- Drives the tilt worm of a fire monitor from a gearmotor beside it.
- Partner gear: 28 teeth, module 1.5, 20 degrees, 45 mm between centres. Ratio 28 to 32.
- Shaft: 12 mm, with a 4 x 4 x 16 key that stands 1.5 mm out of it.
- Datum: the floor of the gear case. A cover closes the case at 22 mm. The partner's teeth lie from 13.5 to 21.5 mm. Four screw heads, 7 mm across and 4 high, stand on the floor on a 38 mm circle round the shaft. The case's pocket is 53.4 mm across.
- Nothing else holds the gear along the shaft.
- Torque 3.4 N·m, 6.9 at the current limit, at about 50 turns a minute, both ways, with many short starts.
- Greased and closed in. 200 a year.

Short starts in both directions wear teeth more than they bend them. At the current limit the tooth force is only 6.9 / 0.024 = 290 N, on a face 8 mm wide. That presses the flanks together with about 530 MPa, and with 370 at 3.4 N·m. Quenched and tempered C45 bears about 550 lastingly, and at 50 turns a minute hobbed teeth are true enough. So the gear is hobbed from quenched and tempered C45, and its teeth are neither hardened further nor ground.

The centre distance fixes 32 teeth of module 1.5, 51 mm over the tips. Teeth that wide would strike the screw heads if they sat on the floor. They stand at the cover's end instead, on a hub 24 mm across and 13 long that passes between the heads.

Over all the gear measures 21 mm in a space of 22. Floor and cover therefore keep it in place with half a millimetre each side, and no set screw or ring is needed. The bore is 12 mm with a broached 4 mm keyway through its full length, so the gear slides on over the fitted key.

The model, in FreeCAD:

```python
"""Shaft gear. z = 0 is its face toward the cover, 21.5 mm above the case's floor; the hub points to -Z, toward the floor."""

import math
import FreeCAD as App
import Part
from FreeCAD import Vector

LEAD_IN = 0.5
UP = Vector(0, 0, 1)
DOWN = Vector(0, 0, -1)
SHAFT_D = 12
GEAR_MODULE = 1.5
SHAFT_TEETH = 32
GEAR_W = 8
GEAR_HUB_D = 24
SHAFT_GEAR_HUB = 13
KEY_W = 4


def polar(r, angle, z=0):
    return Vector(r * math.cos(math.radians(angle)), r * math.sin(math.radians(angle)), z)


def half(outer):
    """The half section of a round piece from its outer contour, (radius, z) with z rising."""
    points = [*outer, (0, outer[-1][1]), (0, outer[0][1]), outer[0]]
    return Part.Face(Part.makePolygon([Vector(r, 0, z) for r, z in points]))


def plain(d, z0, z1, low=LEAD_IN, high=LEAD_IN):
    """A straight contour with a chamfer at each end; negative chamfers suit a bore."""
    return [(d / 2 - low, z0), (d / 2, z0 + abs(low)), (d / 2, z1 - abs(high)), (d / 2 - high, z1)]


def tooth_outline(module, teeth, backlash):
    """An involute wheel's outline (20 degrees), a tooth on +X."""
    pitch = module * teeth / 2
    pressure = math.radians(20)
    base, root, tip = pitch * math.cos(pressure), pitch - 1.25 * module, pitch + module

    def involute(a):
        return math.tan(a) - a

    def flank(r):
        return math.degrees(math.pi / 2 / teeth - backlash / 2 / pitch + involute(pressure) - involute(math.acos(min(base / r, 1))))

    edges = []
    for k in range(teeth):
        mid, after = k * 360 / teeth, (k + 1) * 360 / teeth
        rise, fall = ([polar(r, mid + side * flank(r)) for r in (root, (root + tip) / 2, tip)] for side in (-1, 1))
        edges += [
            Part.Arc(*rise).toShape(),
            Part.LineSegment(rise[2], fall[2]).toShape(),
            Part.Arc(*fall[::-1]).toShape(),
            Part.LineSegment(fall[0], polar(root, after - flank(root))).toShape(),
        ]
    return Part.Face(Part.Wire(edges))


GEAR_BACKLASH, KEYWAY_TO = 0.15, SHAFT_D / 2 + 1.8


def gear_blank(hub, bore):
    """Contours of the hub and the bore of a spur gear whose front face is z = 0."""
    outer = plain(GEAR_HUB_D, -GEAR_W - hub, -GEAR_W, high=0)[:3]
    return outer, plain(bore, outer[0][1], 0, -0.3, -0.3)


SHAFT_GEAR = gear_blank(SHAFT_GEAR_HUB, SHAFT_D)


def spur_gear(teeth, outer, inner):
    wheel = tooth_outline(GEAR_MODULE, teeth, GEAR_BACKLASH).extrude(DOWN * GEAR_W)
    hub = half(outer).revolve(Vector(0, 0, 0), UP, 360)
    bore = half(inner).revolve(Vector(0, 0, 0), UP, 360)
    return wheel.fuse(hub).removeSplitter().cut(bore)


gear = spur_gear(SHAFT_TEETH, *SHAFT_GEAR)
keyway = Part.makeBox(KEYWAY_TO, KEY_W, 4 * SHAFT_GEAR_HUB, Vector(0, -KEY_W / 2, -2 * SHAFT_GEAR_HUB))

result = gear.cut(keyway).removeSplitter()
Part.show(result)
```
